Sheets 0.5 mm thick make up the core of a brushless motor's rotor, 90 mm long, so 180 go into each motor and 360,000 are needed a year. They sit on a shaft 21.94 mm across with a groove on +X, 5 mm wide, whose floor lies 9 mm from the axis. Outside, eight magnets to a row, each spanning 39.5 degrees with an inner radius of 24.03 mm, must be placed evenly without a fixture. To calm cogging, the poles of the rear half of the core have to stand 7.5 degrees from those of the front half. Peak torque is 19.1 N m over the whole core. The sheets carry the magnets' return flux, and low inertia helps.

At this number one stamping tool pays, and two would be waste. So a single sheet serves both halves. Its pole positions lie 3.75 degrees off the tab that enters the shaft's groove; with the rear half turned over, the offsets point opposite ways and make 7.5 degrees.

The outside is 48 mm. Between the magnets a gap of 5.5 degrees is left, about 2.3 mm, and a pip 2.1 wide and 1 high stands in each gap to place them. The tab is 4.9 wide and 1.9 deep, 0.1 mm under the groove each way.

Eight 6 mm holes on a 33 mm circle take out weight. They lie behind the middle of each magnet, where the least flux passes along the rim, and leave 4.5 mm of iron outside them. The material is M400-50A, coated with bonding varnish and baked into two packs.

The model, in CadQuery:

```python
"""Rotor lamination."""

import math
import cadquery as cq

SHEET = 0.5
SLOTS = 12
PUNCH_R = 0.3
POLES, CORE_D, CORE_BORE, CORE_HOLE, CORE_HOLE_CIRCLE = 8, 48, 22, 6, 33
TAB_W, TAB_DEPTH, TAB_PLAY, PIP_W, PIP_H = 5, 2, 0.1, 2.1, 1
SKEW = 360 / math.lcm(SLOTS, POLES) / 2

pip = (
    cq.Workplane("XY")
    .box(2 * PIP_H, PIP_W, SHEET, centered=(True, True, False))
    .edges("|Z")
    .fillet(PUNCH_R)
)
tab = (
    cq.Workplane("XY")
    .box(2 * (TAB_DEPTH - TAB_PLAY), TAB_W - TAB_PLAY, SHEET, centered=(True, True, False))
    .edges("|Z")
    .fillet(PUNCH_R)
    .translate((CORE_BORE / 2, 0, 0))
)

lamination = (
    cq.Workplane("XY")
    .circle(CORE_D / 2)
    .circle(CORE_BORE / 2)
    .polarArray(CORE_HOLE_CIRCLE / 2, SKEW / 2, 360, POLES)
    .circle(CORE_HOLE / 2)
    .extrude(SHEET)
)
pips = (  # pips between the magnets
    cq.Workplane("XY")
    .polarArray(CORE_D / 2, 180 / POLES + SKEW / 2, 360, POLES)
    .eachpoint(lambda loc: pip.val().moved(loc))
)

result = lamination.union(pips).union(tab)
```
